The piston rod of an air slide ends in a flanged nut that must float in the carriage. The housing traps that nut.

- Nut: flange 22.4 mm diameter and 3.2 mm thick, standing on the floor of a round pocket; neck 14.5 mm, pointing out.
- It needs 0.8 mm of float to every side, and 0.1 mm endwise without any setting at assembly.
- Pocket in the aluminium carriage, measured from its end face: 1-1/8-18 thread to 13 mm deep, then a plain 27.15 mm bore to a flat floor at 16 mm.
- A flat cover closes the end face, so nothing may stand above it.
- Pull on the nut: 512 N, reversing 10 times a minute. Push goes straight into the floor.
- Greased, indoors; 500 a year.

End play of 0.1 mm without setting means that one machined depth must decide it. The housing is therefore screwed in until its rim stands on the same floor as the nut's flange. A cup 3.3 mm deep over the 3.2 mm flange then gives the play, wherever the thread ends up. Thread locker, put on the clean thread and kept off the nut, holds the housing there against the reversing pull: if it backed out the 0.3 mm to the cover, the play would grow to 0.4 mm.

I turn it from free-cutting steel, with pilot, thread and cup cut in one chucking so that they run true, then mill the hexagon and zinc plate it.

The cup is 24 mm and the bore 16.1 mm, each 0.8 mm clear of the nut all round. The flange pulls on about 175 mm², 2.9 MPa at 512 N, which greased steel bears easily. Below the 7.2 mm of thread, a 26.7 mm pilot passes the plain bore. The 3/4 in hexagon is 4 mm long with trimmed corners, so a thin socket fits inside the pocket. Overall, 15.7 mm keeps it 0.3 mm under the end face.

The part in CadQuery (millimetres):

```python
"""Coupler housing. Its pilot stands on z = 0, on the same floor as the nut's flange, so the cup's depth alone sets the end play."""

import math
import cadquery as cq

INCH = 25.4
UNEF_1_1_8_D = 1.125 * INCH
EDGE = 0.3  # broken edge
LEAD = 0.4  # lead-in at the mouth of a hole
COUPLER_NECK_D = 14.5
COUPLER_FLOAT, COUPLER_PLAY = 0.8, 0.1  # sideways and endwise
FLANGE_D, FLANGE_T = 22.4, 3.2
HOUSING_BORE, HOUSING_CUP_D, HOUSING_CUP_L = COUPLER_NECK_D + 2 * COUPLER_FLOAT, FLANGE_D + 2 * COUPLER_FLOAT, FLANGE_T + COUPLER_PLAY
HOUSING_PILOT_D, HOUSING_PILOT_L, HOUSING_THREAD_L = 26.7, 4.5, 7.2
HOUSING_AF, HOUSING_BOSS_D, HOUSING_HEX_L = 3 / 4 * INCH, 21.8, 4
HOUSING_L = HOUSING_PILOT_L + HOUSING_THREAD_L + HOUSING_HEX_L


def revolved(*points):
    """A round piece about Z; points are (diameter, z)."""
    section = cq.Workplane("XZ").polyline([(d / 2, z) for d, z in points]).close()
    return section.revolve(360, (0, 0), (0, 1))


def wrench_hexagon(body, across_flats, z, length):
    """Cuts a round boss to a hexagon, from z downward."""
    waste = (
        cq.Workplane("XY", origin=(0, 0, z))
        .circle(across_flats)
        .polygon(6, across_flats / math.cos(math.pi / 6))
        .extrude(-length)
    )
    return body.cut(waste)


d, shoulder = UNEF_1_1_8_D, HOUSING_L - HOUSING_HEX_L
housing = revolved(
    (HOUSING_CUP_D + 2 * EDGE, 0), (HOUSING_PILOT_D - 2 * EDGE, 0), (HOUSING_PILOT_D, EDGE), (HOUSING_PILOT_D, HOUSING_PILOT_L),
    (d, HOUSING_PILOT_L + (d - HOUSING_PILOT_D) / 2), (d, shoulder), (HOUSING_BOSS_D, shoulder),
    (HOUSING_BOSS_D, HOUSING_L - LEAD), (HOUSING_BOSS_D - 2 * LEAD, HOUSING_L), (HOUSING_BORE, HOUSING_L),
    (HOUSING_BORE, HOUSING_CUP_L + EDGE), (HOUSING_BORE + 2 * EDGE, HOUSING_CUP_L),
    (HOUSING_CUP_D, HOUSING_CUP_L), (HOUSING_CUP_D, EDGE))
housing = wrench_hexagon(housing, HOUSING_AF, HOUSING_L, HOUSING_HEX_L)

result = housing
```
